The front end plate of a servo motor carries the rotor's locating bearing and presents a NEMA 23 face to a gearhead. Datum: the joint with the motor body, plus toward the gearhead.

- Body: 50 mm bore; the winding begins 6.5 mm in. Four M3 tie screws run lengthwise at (±24.5, ±13.5) mm. Two 2 mm pins stand at (7.5, 26.2) and (-7.5, -26.2).
- Bearing 10 x 26 x 8 from -1 to 7 mm, held both ways.
- Gearhead: seats flat at 6.5 mm on a 38.1 mm pilot, 2.3 mm high. Its M4 threads lie at (±23.57, ±23.57).
- Room: 60 mm square.
- Carries the hanging motor, 2 kg, and its 1.5 N m reaction.
- The joint with the body is to keep out dust and splashes (IP54).
- 1,000 a year.

Three diameters decide how well motor and gearhead line up: the spigot in the body, the bearing seat and the pilot. I turn them from 6061-T6 bar from both sides, then mill the outline to 57 mm square with 6 mm corners and drill it.

The bearing goes in from the rear against a 1.8 mm lip inside the pilot, and a circlip holds it from behind. Its seat reaches from the pilot back through the plate into the spigot, so an 8 mm bearing fits a 6.5 mm plate.

The spigot is 4.5 mm long and 0.04 mm under the bore, with a groove for an O-ring.

The tie screws' heads sit in 3.3 mm counterbores, 0.3 mm under the face, so the gearhead lies flat. The M4 holes are plain 4.5 mm, for screws from behind.

The model, in CadQuery:

```python
"""Motor flange."""

import cadquery as cq

FLANGE_T = 6.5
LEAD_IN = 0.5
EDGE = 0.3
SLIP = 0.04  # play of a spigot in its bore
BEARING_FIT = 0.01  # interference on a ball bearing's ring; the bearings have C3 clearance
CLEARANCE = {2.5: 2.7, 3: 3.3, 4: 4.5}
COUNTERBORE = {3: (6, 3.3), 4: (7.5, 4.2)}  # diameter, depth
FRONT_BEARING = (10, 26, 8)  # 6000
BORE_CLIP = {26: (27.2, 1.2, 4.7, 2.8, 2), 28: (29.4, 1.2, 4.8, 2.9, 2)}  # DIN 472, by bore: groove diameter, thickness, lug, back, eye
CLIP_PLAY = 0.1
ROLL_PIN_D = 2
MOTOR_W = 57
LOBE = 17.5
LOBE_R = 4
FLANGE_R = 6
NEMA_HOLES, NEMA_PILOT_D, NEMA_PILOT_H = 47.14, 38.1, 2.3  # NEMA 23 face
PORT_FAR, PORT_NEAR = MOTOR_W / 2 - LOBE_R, LOBE - LOBE_R  # a screw port lies in each corner of the motor body's four lobes
MOTOR_BORE = 50
SPIGOT_L = 4.5
SEAL_GROOVE_D = 47.6
SEAL_GROOVE_W = 2
SEAL_AT = 2.2
CLOCK_PINS = [(7.5, 26.2), (-7.5, -26.2)]
FRONT_LIP_D, FRONT_LIP_T = 22, 1.8
Z_FRONT_LIP = FLANGE_T + NEMA_PILOT_H - FRONT_LIP_T
Z_FRONT_BEARING = Z_FRONT_LIP - FRONT_BEARING[2]
SPIGOT_D = MOTOR_BORE - SLIP


def ring(inner, outer, z, width):
    """A ring from z upward, to cut a groove with."""
    return cq.Workplane("XY", origin=(0, 0, z)).circle(outer / 2).circle(inner / 2).extrude(width)


# the square plate and its screw and pin holes
plate = (
    cq.Workplane("XY")
    .rect(MOTOR_W, MOTOR_W)
    .extrude(FLANGE_T)
    .edges("|Z")
    .fillet(FLANGE_R)
)
top = cq.Plane(origin=(0, 0, FLANGE_T))
plate = (
    plate.copyWorkplane(cq.Workplane(top))
    .rarray(NEMA_HOLES, NEMA_HOLES, 2, 2)
    .hole(CLEARANCE[4])
    .copyWorkplane(cq.Workplane(top))
    .rarray(2 * PORT_FAR, 2 * PORT_NEAR, 2, 2)
    .cboreHole(CLEARANCE[3], *COUNTERBORE[3])
    .copyWorkplane(cq.Workplane(top))
    .pushPoints(CLOCK_PINS)
    .hole(ROLL_PIN_D)
)

# the spigot in the motor's bore, and the pilot on the front
spigot = (
    cq.Workplane("XY")
    .circle(SPIGOT_D / 2)
    .extrude(-SPIGOT_L)
    .faces("<Z")
    .edges()
    .chamfer(LEAD_IN)
)
pilot = (
    cq.Workplane(top)
    .circle(NEMA_PILOT_D / 2)
    .extrude(NEMA_PILOT_H)
    .faces(">Z")
    .edges()
    .chamfer(EDGE)
)

# the bearing's seat, open to the rear, and the lip before it
seat = (
    cq.Workplane("XY", origin=(0, 0, -SPIGOT_L))
    .circle((FRONT_BEARING[1] - BEARING_FIT) / 2)
    .extrude(SPIGOT_L + Z_FRONT_LIP)
)
lip_bore = (
    cq.Workplane("XY", origin=(0, 0, -SPIGOT_L))
    .circle(FRONT_LIP_D / 2)
    .extrude(SPIGOT_L + FLANGE_T + NEMA_PILOT_H)
)
flange = (
    plate.union(spigot)
    .union(pilot)
    .cut(seat)
    .cut(lip_bore)
    .faces("<Z")
    .edges(cq.selectors.RadiusNthSelector(0))
    .chamfer(EDGE)
)

# grooves for the O-ring and the bearing's circlip
clip_d, clip_t = BORE_CLIP[FRONT_BEARING[1]][:2]
clip_w = clip_t + CLIP_PLAY
flange = (
    flange.cut(ring(SEAL_GROOVE_D, MOTOR_BORE, -SEAL_AT - SEAL_GROOVE_W / 2, SEAL_GROOVE_W))
    .cut(ring(FRONT_LIP_D, clip_d, Z_FRONT_BEARING - clip_w, clip_w))
)

result = flange
```
